- Insulating hand grip on the brass union nut of a welding torch. The nut is live at welding voltage.
- Datum: the nut's front end face; distances run back toward the torch body. The nut is 40.08 mm across its knurl, and 19 mm long.
- Bare brass continues behind it to 32 mm. There the body's insulating sleeve begins, 36 mm across, widening evenly to 44 mm at 42 mm.
- In front, the torch neck leaves the nut in a sleeve 19 mm across.
- No live metal may be open to touch when the nut is tight.
- Turned by hand, also with gloves. It must not slip on the nut.
- Close to the arc: hot, with spatter. 300 a year.

Heat decides the material. A common thermoplastic would soften and lose its press fit on hot brass, while phenolic laminate keeps its shape and insulates. It is turned from rod.

The grip is a cap 40 mm long and 46 mm across, with a 3 mm wall. Its 40 mm bore is pressed over the knurl, which bites and carries the hand's torque. The skirt runs on behind the nut to 36 mm, so it laps the body's sleeve by 4 mm. The sleeve's end is tapered there, and the skirt passes over it without rubbing.

In front, a 4 mm end wall covers the nut's face. Its 21 mm hole leaves 1 mm round the neck's sleeve, so the grip turns freely while the neck stands still. The front edge has a 3 mm bevel, and the bore a small lead-in for pressing.

The model, in build123d:

```python
"""Nut grip. Pressed on the nut's knurl; it laps over the sleeves of body and neck, so that no live metal is bare.

Z runs forward along the torch, toward the neck; the nut's front end face, the brief's datum, is at Z = 158.
"""

import math
from build123d import *

LEAD_IN = 0.5
NECK_SLEEVE_D = 19
NUT_D = 40
NUT_Z = (139, 158)
NUT_GRIP_D = 46
NUT_GRIP_Z = (122, 162)
WAYS = {"+X": Vector(1, 0, 0), "-X": Vector(-1, 0, 0), "+Y": Vector(0, 1, 0), "-Y": Vector(0, -1, 0), "+Z": Vector(0, 0, 1), "-Z": Vector(0, 0, -1)}


def spot(axis, at, u, v):
    """The point at a station of an axis; u and v are the other two coordinates in their order."""
    return Vector({"X": (at, u, v), "Y": (u, at, v), "Z": (u, v, at)}[axis[-1]])


def bends(corners):
    """Each corner with the ways in and out, its turn (left is positive) and its radius."""
    points = [Vector(*c[:2]) for c in corners]
    for k, p in enumerate(points):
        a, b = (p - points[k - 1]).normalized(), (points[(k + 1) % len(points)] - p).normalized()
        yield p, a, b, math.atan2(a.cross(b).Z, a.dot(b)), corners[k][2] if len(corners[k]) > 2 else 0


def arcs(corners):
    """Start, middle and end of each corner's arc."""
    for p, a, b, turn, r in bends(corners):
        reach = r * math.tan(abs(turn) / 2)
        yield p - a * reach, p + (b - a).normalized() * (r / math.cos(turn / 2) - r) if r else p, p + b * reach


def outline(corners, place):
    rounds, edges = [[place(p.X, p.Y) for p in arc] for arc in arcs(corners)], []
    for (start, middle, end), following in zip(rounds, rounds[1:] + rounds[:1]):
        if (end - start).length > 1e-6:
            edges.append(Edge.make_three_point_arc(start, middle, end))
        if (following[0] - end).length > 1e-6:
            edges.append(Edge.make_line(end, following[0]))
    return Wire(edges)


def turned(axis, profile, centre=(0, 0), mode=Mode.ADD):
    """A profile of (radius, station) revolved about an axis."""
    section = Face(outline(profile, lambda r, at: spot(axis, at, centre[0], centre[1] - r)))
    return revolve(section, Axis(spot(axis, 0, *centre), WAYS["+" + axis]), mode=mode)


inner, outer, hole, (skirt, top) = NUT_D / 2, NUT_GRIP_D / 2, NECK_SLEEVE_D / 2 + 1, NUT_GRIP_Z
with BuildPart() as grip:
    turned("Z", [(inner + LEAD_IN, skirt), (outer, skirt), (outer, top - 3), (outer - 3, top), (hole, top), (hole, NUT_Z[1]), (inner, NUT_Z[1]), (inner, skirt + LEAD_IN)])

result = grip.part
```
